Eight pistons hang in pockets in the underside of a pipette's crossbar. We want a retainer for four of them; the same part, fitted twice, should serve the whole row.

Take the crossbar's underside as the plane, and the middle of the eight pistons as zero.

- The pistons are 4 mm across at 9 mm pitch. Each has a rubber ring round it, 6 mm outside and 1 mm thick, in a space 0.85 mm high above the plane. The retainer must keep these rings pressed in.
- The crossbar has pilot holes for 1.7 mm tapping screws at ±9 and ±27 mm along the row, 6.2 mm behind it.
- A guide bush, 4.52 mm across, sticks out of the underside at zero, 6.1 mm behind the row.
- At the bottom of the stroke only 0.95 mm is left below the plane, over the seal retainers.

The pistons drag lightly in their seals, under 0.5 N each by estimate. The part is autoclaved at 121 °C. That makes 20,000 a year.

With 0.95 mm of height there is no room for a moulded cover, so the retainer is a flat strip of 0.6 mm stainless spring steel. It leaves 0.35 mm free at the bottom of the stroke and stays stiff enough to hold the rubber rings at 0.85 mm, a squeeze of 15%. One stroke of a die pierces and blanks it, which suits 20,000 a year.

The strip is 33.8 mm long and 11.9 mm wide. Its four eyes are 4.5 mm across. That gives the pistons 0.25 mm a side to move with their seals, and still supports the rings, whose cord is centred on a 5 mm circle.

Two 2 mm holes take the screws. The narrowest web, between these holes and the rear edge, is 1 mm, more than one and a half times the thickness, so it pierces cleanly.

The rear corners are cut off at a slant, because a square corner would run into the guide bush. The cut clears it by 0.3 mm. Both ends are cut alike, so one part fits either side.

The part in FreeCAD (millimetres):

```python
"""Piston clip.

Zero is the middle of its own four pistons, 18 mm to either side of the middle of the eight.
The face at z = 0 lies on the crossbar's underside, z runs down from it, and -y is behind the row.
"""

import FreeCAD as App
import Part
from FreeCAD import Vector

CHANNELS, PITCH = 8, 9  # pitch 9 of a 96-well plate
CLIP_T, CLIP_SCREW_Z, CLIP_EYE, CLIP_HOLE, CLIP_R = 0.6, -6.2, 4.5, 2, 1
CLIP_OUTLINE = [(-16.9, 3.7), (-16.9, -3.3), (-13, -8.2), (13, -8.2), (16.9, -3.3), (16.9, 3.7)]
CLIP_SCREWS = (-PITCH, PITCH)

points = [Vector(x, y, 0) for x, y in CLIP_OUTLINE]
blank = Part.Face(Part.makePolygon(points + points[:1]))
clip = blank.extrude(Vector(0, 0, CLIP_T))
corners = [e for e in clip.Edges if e.BoundBox.ZLength > CLIP_T / 2]
clip = clip.makeFillet(CLIP_R, corners)

eyes = CHANNELS // 2
holes = [
    Part.makeCylinder(CLIP_EYE / 2, CLIP_T + 2, Vector((i - (eyes - 1) / 2) * PITCH, 0, -1))
    for i in range(eyes)
]
holes += [
    Part.makeCylinder(CLIP_HOLE / 2, CLIP_T + 2, Vector(y, CLIP_SCREW_Z, -1))
    for y in CLIP_SCREWS
]
clip = clip.cut(holes)

result = clip
Part.show(result)
```
